Modules of a classroom robot join by hand at round faces, any face to any other in four quarter-turn positions, and this part is that face; 48,000 are needed a year. With the face's centre as datum, every mating face carries four fingers 10.2 mm high and 7.3 wide at the root, between radii 27 and 32.2 and just to one side of each quarter line, and this part must offer the same and receive them; eight magnets, 6 x 3 mm with a nose 4.5 x 0.7, sit flush at (19.2, ±4.7) and its quarter turns, four 5.8 mm bosses for 2.9 mm screws end 4.4 mm below the face on a 34 mm circle, midway between the quarter lines, a plate 69.6 mm across lies 14.3 mm below, and the module's shell has lips 2.4 mm deep outside radius 30.9 between the fingers, starting 11.7 mm from each quarter line. The joint carries 85 N sideways and 0.185 N m of drive torque, and children lever it apart daily.

The face must fit closely yet come apart when levered. ABS suits the repeated knocks, and the volume calls for a mould.

Each finger stands beside a recess, so two equal parts engage. Finger flanks lean 8 degrees and inner faces 10, while recess flanks lean 5. Play is 0.2 mm a side at the root and grows towards the tip, so a tilting module doesn't jam. A finger is on average 4.9 mm thick at its root, round a core of 3.7 x 2.3 mm; if two share 85 N, the shear is 85/(2 x (7.3 x 4.9 - 3.7 x 2.3)) = 1.6 MPa. Bending counts for more: with the load halfway up, it is 42.5 x 5.1 x 6 x 4.9/(7.3 x 4.9³ - 3.7 x 2.3³) = 7.8 MPa, still well below the 40 MPa or so at which ABS yields.

The magnets go in from behind, against a 0.7 mm shoulder that stops them leaving through the face. Screw heads lie in wells 2.8 mm deep. Below, 1 mm sockets locate the part on its bosses.

The body is a hollow cone with 2 mm walls, 64.6 mm across at the face and 69.6 at the back. Four rim slots, 2.6 mm deep, take the shell's lips.

Solid fingers, about 5 mm thick at the root on 2 mm walls, would sink, hold voids and cool some six times as slowly. So each has a core from behind that tapers from 3.7 x 2.3 mm at the level of the face to 2.4 x 0.7 mm at its end, 6 mm into the finger. This leaves walls of 1 to 1.8 mm, and the solid tip starts about 2.8 mm thick.

In sharp corners at the fingers' roots, daily levering can start cracks, so a 0.5 mm radius joins the inner face and one flank to the connector's face. The other flank runs on into the recess beside it, and the outer face stands 0.1 mm inside the cone, a step too narrow for the radius. The radius reaches 0.4 mm out from the finger, past the 0.2 mm of play, so the mouths of the recesses have a 0.5 mm bevel to clear it, except beside the part's own finger, where it would notch the root. The wheels receive these fingers in a face of their own, and their designer is asked for the same bevel there.

The model, in build123d:

```python
"""Connector."""

import functools
import math
from build123d import *

WALL = 2
DRAFT = 0.6
FIT = 0.1  # play a side between mouldings
LARGE_CLEAR = 3.2
LARGE_WELL = 6.2
LARGE_BOSS = 5.8
BARREL_R = 40
MOUTH_R = 35
CONN_R, CONN_BACK_R, CONN_DEPTH = 32.3, 34.8, 14.3
CONN_CONE = (CONN_BACK_R - CONN_R) / CONN_DEPTH
TAB_H, TAB_W, TAB_INSIDE, TAB_PLAY = 10.2, 7.3, 27, 0.2
TAB_FLANK, TAB_RAKE, RECESS_FLANK = 8, 10, 5  # degrees: a tab's flanks and inner face lean more than its recess, so it fits at the root and a module peels off
TAB_ROOT_R, MOUTH_BEVEL = 0.5, 0.5  # the radius at a tab's root, and the bevel round a recess that clears it
TAB_CORE = [(27.5, 30.6, 3.9, -6), (28.2, 30.5, 3.7, 0), (29.05, 29.75, 2.4, 6)]  # tabs are cored from behind: inside, outside, width, z
SLOT_R, SLOT_LAND, SLOT_DEPTH = 30.7, 11.5, 2.6  # four rim slots that take the lips of the module's shell
INDEX_W, INDEX_DEPTH, INDEX_L = 1.6, 0.8, 12.3
CONN_SCREW_R, CONN_WELL, CONN_SEAT, SOCKET_H = 17, 2.8, 4.4, 1
MAGNET_D, MAGNET_H, MAGNET_NOSE_D, MAGNET_NOSE_H = 6, 3, 4.5, 0.7
MAGNET_X, MAGNET_Y = 19.2, 4.7  # a north pole inward of each tab and a south pole inward of each recess, so any two connectors attract in all four positions
RECESS_WALL = 1.8
UP = (Align.CENTER, Align.CENTER, Align.MIN)
DOWN = (Align.CENTER, Align.CENTER, Align.MAX)
NORTH_SPOTS, SOUTH_SPOTS = ([Rot(0, 0, 90 * k) * Pos(MAGNET_X, y) for k in range(4)] for y in (-MAGNET_Y, MAGNET_Y))


def turned(points):
    """A solid of revolution about z from (r, z) points; a third number rounds that corner."""
    with BuildPart() as solid:
        with BuildSketch(Plane.XZ) as profile:
            Polygon(*[corner[:2] for corner in points], align=None)
            for r, z, radius in (corner for corner in points if len(corner) > 2):
                fillet(profile.vertices().sort_by_distance((r, z, 0))[0], radius)
        revolve(axis=Axis.Z)
    return solid.part


def post(d, tip, root, draft=DRAFT):
    """A round boss along z, d across at its tip and wider towards its root; also the pin that cores a hole."""
    return turned([(0, tip), (d / 2, tip), (d / 2 + abs(root - tip) * math.tan(math.radians(draft)), root), (0, root)])


def wedge(first, second):
    """A block between two rectangles (x0, x1, y0, y1, z)."""
    with BuildPart() as block:
        for x0, x1, y0, y1, z in (first, second):
            with BuildSketch(Plane.XY.offset(z)):
                Polygon((x0, y0), (x1, y0), (x1, y1), (x0, y1), align=None)
        loft(ruled=True)
    return block.part


def four(shape, start=0):
    return [Rot(0, 0, start + 90 * k) * shape for k in range(4)]


def at_screws(shape):
    return four(Pos(CONN_SCREW_R, 0) * shape, 45)


def at_magnets(shape):
    return [spot * shape for spot in NORTH_SPOTS + SOUTH_SPOTS]


@functools.cache
def tab():
    """Its root is rounded at the inner face and the far flank; the near flank runs on into the recess."""
    root_r, far, dip = CONN_R - FIT, -FIT - TAB_W, -FIT / 50  # the radius starts a hair under the face, so it cuts the face cleanly
    flank, rake = (TAB_H * math.tan(math.radians(angle)) for angle in (TAB_FLANK, TAB_RAKE))
    with BuildPart() as finger:
        with BuildSketch(Plane.YZ.offset(TAB_INSIDE - WALL)) as front:
            Polygon((far - WALL, -WALL), (-FIT, -WALL), (-FIT, 0), (-FIT - flank, TAB_H), (far + flank, TAB_H), (far, dip), (far - WALL, dip), align=None)
            fillet(front.vertices().sort_by_distance((far, dip, 0))[0], TAB_ROOT_R)
        extrude(amount=MOUTH_R - TAB_INSIDE + WALL)
        Cone(root_r, root_r - TAB_H * CONN_CONE, TAB_H, align=UP, rotation=(0, 0, 90), mode=Mode.INTERSECT)
        with BuildSketch(Plane.XZ) as side:
            Polygon((TAB_INSIDE - WALL, -WALL), (MOUTH_R, -WALL), (MOUTH_R, TAB_H), (TAB_INSIDE + rake, TAB_H), (TAB_INSIDE, dip), (TAB_INSIDE - WALL, dip), align=None)
            fillet(side.vertices().sort_by_distance((TAB_INSIDE, dip, 0))[0], TAB_ROOT_R)
        extrude(amount=BARREL_R, mode=Mode.INTERSECT)
    return finger.part


def recess(grow=0):
    """The room for a mating tab; grown, the box round it."""
    inside, outside, depth = TAB_INSIDE - TAB_PLAY - grow, FIT + TAB_W + TAB_PLAY + grow, TAB_H + TAB_PLAY + grow
    flank, rake = (depth * math.tan(math.radians(angle)) for angle in (RECESS_FLANK, DRAFT))
    return wedge((inside, BARREL_R, -FIT - grow, outside, 0), (inside + rake, BARREL_R, flank - FIT - grow, outside - flank, -depth))


def recess_mouth():
    """The bevel that clears the rounded root of a mating tab; there is none beside this part's own tab."""
    inside, outside = TAB_INSIDE - TAB_PLAY, FIT + TAB_W + TAB_PLAY
    return wedge((inside - MOUTH_BEVEL, BARREL_R, -FIT, outside + MOUTH_BEVEL, 0), (inside + MOUTH_BEVEL, BARREL_R, FIT, outside - MOUTH_BEVEL, -2 * MOUTH_BEVEL))


def tab_cores():
    """The hollows in the tabs, which open into the room behind the face."""
    middle = -FIT - TAB_W / 2
    rows = [(inside, outside, middle - width / 2, middle + width / 2, z) for inside, outside, width, z in TAB_CORE]
    return four(wedge(*rows[:2])) + four(wedge(*rows[1:]))


def rim_slots(shrink=0):
    """The four slots round a connector's face; shrunk, the shell's lips that lie in them."""
    with BuildPart() as slot:
        with BuildSketch():
            with Locations((SLOT_LAND + shrink, SLOT_LAND + shrink)):
                Rectangle(BARREL_R, BARREL_R, align=Align.MIN)
            Circle(SLOT_R + shrink, mode=Mode.SUBTRACT)
        extrude(amount=shrink - SLOT_DEPTH)
    return four(slot.part)


def magnet_body(grow=0):
    """In its place under a connector's face."""
    nose, base = MAGNET_NOSE_D / 2 + grow, MAGNET_D / 2 + grow
    return turned([(0, 0), (nose, 0), (nose, -MAGNET_NOSE_H), (base, -MAGNET_NOSE_H), (base, -MAGNET_H), (0, -MAGNET_H)])


def magnet_pockets():
    return at_magnets(magnet_body(FIT))


def connector_room():
    cone = lambda z: CONN_R - z * CONN_CONE - WALL
    step = -SLOT_DEPTH - WALL
    with BuildPart() as room:
        add(turned([(0, -WALL), (SLOT_R - WALL, -WALL), (SLOT_R - WALL + 0.4, step), (cone(step - 1), step - 1), (cone(-CONN_DEPTH), -CONN_DEPTH), (0, -CONN_DEPTH)]))
        add(four(recess(RECESS_WALL)) + at_screws(post(LARGE_WELL + 2.8, -CONN_SEAT - SOCKET_H, 0)), mode=Mode.SUBTRACT)
    return room.part


@functools.cache
def make_connector():
    with BuildPart() as connector:
        Cone(CONN_BACK_R, CONN_R, CONN_DEPTH, align=DOWN, rotation=(0, 0, 45))
        add(connector_room(), mode=Mode.SUBTRACT)
        add(four(tab()))
        add(four(recess()) + rim_slots() + magnet_pockets(), mode=Mode.SUBTRACT)
        add(four(recess_mouth()) + tab_cores(), mode=Mode.SUBTRACT)
        add(at_screws(post(LARGE_BOSS + 2 * FIT, -CONN_SEAT, -CONN_SEAT - SOCKET_H)), mode=Mode.SUBTRACT)
        with PolarLocations(CONN_SCREW_R, 4, 45):
            CounterBoreHole(LARGE_CLEAR / 2, LARGE_WELL / 2, CONN_WELL, CONN_SEAT)
        # the index groove behind one tab runs out towards the face
        floor, side = CONN_R + INDEX_L * CONN_CONE - INDEX_DEPTH - 0.2, -FIT - TAB_W / 2
        add(wedge((CONN_R + 0.3, BARREL_R, side - INDEX_W / 2 - FIT, side + INDEX_W / 2 + FIT, -FIT), (floor, BARREL_R, side - INDEX_W / 2, side + INDEX_W / 2, -INDEX_L)), mode=Mode.SUBTRACT)
    return connector.part


result = make_connector()
```
